People across a plant room must see whether a valve is open or shut. A shaft that turns 90° with the valve carries the display piece, under a clear dome. Heights are from the shaft's shoulder.

- **Shaft:** above the shoulder it is a blade 8 mm wide, 3 mm thick and 14 mm high, bevelled to a 1 mm edge. The shoulder round it is flat out to 9.4 mm across.
- **Mask:** a fixed half ball, 22 mm inside radius, centred 4.5 mm below the shoulder. Its two windows show opposite quarters of what turns inside. With the valve shut, they face the blade's flat sides.
- **Below:** the cover's top is 7.5 mm under the shoulder. A boss 21 mm across rises from it to 0.5 mm under the shoulder.
- **Service:** cover, dome and display piece lift off together. The valve may turn a quarter before they go back, and the piece must then find the blade by itself.
- **Load and surroundings:** its own weight; dry, in daylight.
- **Quantity:** 5,000 a year.

A hollow half ball of 21.5 mm radius fills the mask with 0.5 mm to spare, so the words sit close behind the windows. Its quarters are printed OPEN and CLOSED in turn. CLOSED goes on the two that face the blade's flat sides, OPEN on the two that face its narrow edges. Opposite quarters match, so both windows agree, and the blade may enter either way round.

ABS moulds well and takes pad printing. The shell is 1.5 mm thick and parts at the skirt's rim, with hub and socket cored from below.

The hub rests on the shaft's shoulder. That holds the skirt 1 mm above the cover, and the blade's tip stops short of the crown. In the socket two flats drive the blade. They start 3.3 mm apart and close in slightly by draft, which takes up most of the play.

Below the flats two ramps, 32° from the axis, lead the blade in. A blade lying exactly crosswise would press evenly on straight ramps and turn nothing. These are skewed by 40°, so the piece swings round from a quarter turn away.

CAD program (OpenSCAD, mm):

```openscad
// Indicator. Its quarters are printed OPEN and CLOSED in turn. It slips on the shaft's blade, and stays under the dome when the cover is lifted.
// z = 0 is the skirt's rim, 6.5 mm under the shaft's shoulder. The blade lies along y, so CLOSED goes on the two quarters about the x axis.
// SHAFT_SHOULDER and SEAM_Z are heights over the foot of the box that carries the cover; TURRET_H is the height of the cover's top over SEAM_Z.

$fn = 96;

GUIDED = 0.3;
SEAM_Z = 32;
TURRET_H = 17;
SHAFT_SHOULDER = 56.5;
BLADE_D = 8;
BLADE_T = 3;
INDICATOR_R = 21.5;
INDICATOR_LIFT = 1;
INDICATOR_SKIRT = 2;
SHELL = 1.5;
// two skewed ramps turn the indicator onto the blade from either end position
FUNNEL = 32;
FUNNEL_TWIST = 40;

hub = SHAFT_SHOULDER - SEAM_Z - TURRET_H - INDICATOR_LIFT;
socket = BLADE_D + 2 * GUIDED;
eps = 0.01;

module boss(d, height, draft) {
    cylinder(h = height, r1 = d / 2, r2 = d / 2 - height * tan(draft));
}

// A hollow half ball on a short skirt.
module half_ball(r, wall, skirt) {
    step = 360 / $fn;
    rotate_extrude()
        polygon(concat(
            [[r - wall, 0], [r, 0]],
            [for (a = [0 : step : 90]) [r * cos(a), skirt + r * sin(a)]],
            [for (a = [90 : -step : 0]) [(r - wall) * cos(a), skirt + (r - wall) * sin(a)]]
        ));
}

// Everything beyond a plane that crosses the x axis at x and leans back by slope.
module beyond(x, slope) {
    size = 4 * INDICATOR_R;
    translate([x, 0, 0])
        rotate([0, 90 - slope, 0])
            translate([-size / 2, -size / 2, 0])
                cube(size);
}

module ramp() {
    intersection() {
        cylinder(h = INDICATOR_R, r = socket / 2 + 0.5);
        beyond(BLADE_T / 2 + 0.15, 0.5);
        rotate([0, 0, FUNNEL_TWIST])
            beyond(socket / 2 + 0.3, FUNNEL);
    }
}

intersection() {
    translate([0, 0, hub]) {
        difference() {
            boss(BLADE_D + 3, INDICATOR_R, -1);
            translate([0, 0, -eps])
                boss(socket, INDICATOR_R + 2 * eps, 0.5);
        }
        for (a = [0, 180])
            rotate([0, 0, a])
                ramp();
    }
    translate([0, 0, INDICATOR_SKIRT])
        sphere(INDICATOR_R - SHELL / 2);
}
half_ball(INDICATOR_R, SHELL, INDICATOR_SKIRT);
```
